Solder points under a mains power board stand close to an earthed steel chassis. This part keeps them apart. Origin: middle of the chassis's front edge, on its inner floor; x right, y rearward, z up, in mm.

1. Chassis: 78 wide inside up to z 26; above that both walls step in, to 76.4 wide. Screw collars stand in from both walls above z 30.5.
2. Board: x ±36.5, y 6 to 185.5, underside at z 3; leads reach down to z 1.6, screw heads to z 1.35. A plug's body starts at y 186.
3. Standoffs, 4.2 across, at (32.5, 10), (-32.5, 36.5), (-32.5, 168) and (±32.5, 178).
4. Six leads, 1.4 thick, run along the right wall at z 13.9 to 23.1, outside this part. Behind y 161 they cross inward to the board.
5. A fan's underside is at z 0.5, from y 2.5 to 30.5.
6. Flame class V-0; 20,000 a year.

The fan leaves only 0.5 mm above the floor, so this has to be a film. I take V-0 polycarbonate, 0.25 mm thick, cut on a steel-rule die and folded up warm along both sides.

Folded, it is 74.3 mm wide. That leaves 0.4 mm beside the board and 1.85 mm between film and steel, enough for the 1.4 mm leads. Above the step in the chassis walls 1.05 mm is left, but no lead runs that high. The walls are 29.5 mm high and end below the screw collars.

It runs from y = 5.5 to 185 mm and stops 1 mm before the plug. From y = 161 mm the right wall drops to 9 mm, so the leads can cross over it to the board.

Five holes of 4.6 mm pass the standoffs with 0.2 mm to spare all round, which also locates the film while it is stuck down.

CAD program (OpenSCAD, mm):

```openscad
// Insulator.

$fn = 96;

SIDES = [1, -1];
BEND_R = 1;
FILM_T = 0.25;
FILM_Y = 5.5;
FILM_END = 185;
FILM_H = 29.5;
FILM_W = 74.3;
FILM_HOLE = 4.6;
FILM_STEP_Y = 161;  // the right wall steps down to let the leads in
FILM_STEP_H = 9;
PLUG_Y = 178;
MOUNT_X = 32.5;
BOARD_MOUNTS = [[MOUNT_X, 10], [-MOUNT_X, 36.5], [-MOUNT_X, 168]];  // the last one bonds earth
PLUG_MOUNTS = [for (s = SIDES) [s * MOUNT_X, PLUG_Y]];  // screws through the plug's ears lead the mating force into the chassis
MOUNTS = concat(BOARD_MOUNTS, PLUG_MOUNTS);
eps = 0.01;

// A section across the film, with its lower corners rounded.
module trough(width, bottom, radius, top = FILM_H) {
    hull() {
        for (s = SIDES)
            translate([s * (width / 2 - radius), bottom + radius])
                circle(r = radius);
        translate([-width / 2, bottom + radius])
            square([width, top - bottom - radius]);
    }
}

// Lines the floor and both walls
module film() {
    difference() {
        translate([0, FILM_END, 0])
            rotate([90, 0, 0])
                linear_extrude(FILM_END - FILM_Y)
                    difference() {
                        trough(FILM_W, 0, BEND_R + FILM_T);
                        trough(FILM_W - 2 * FILM_T, FILM_T, BEND_R, FILM_H + eps);
                    }
        translate([0, FILM_STEP_Y, FILM_STEP_H])
            cube([FILM_W, FILM_END - FILM_STEP_Y + eps, FILM_H - FILM_STEP_H + eps]);
        for (p = MOUNTS)
            translate([p[0], p[1], -eps])
                cylinder(d = FILM_HOLE, h = FILM_T + 2 * eps);
    }
}

film();
```
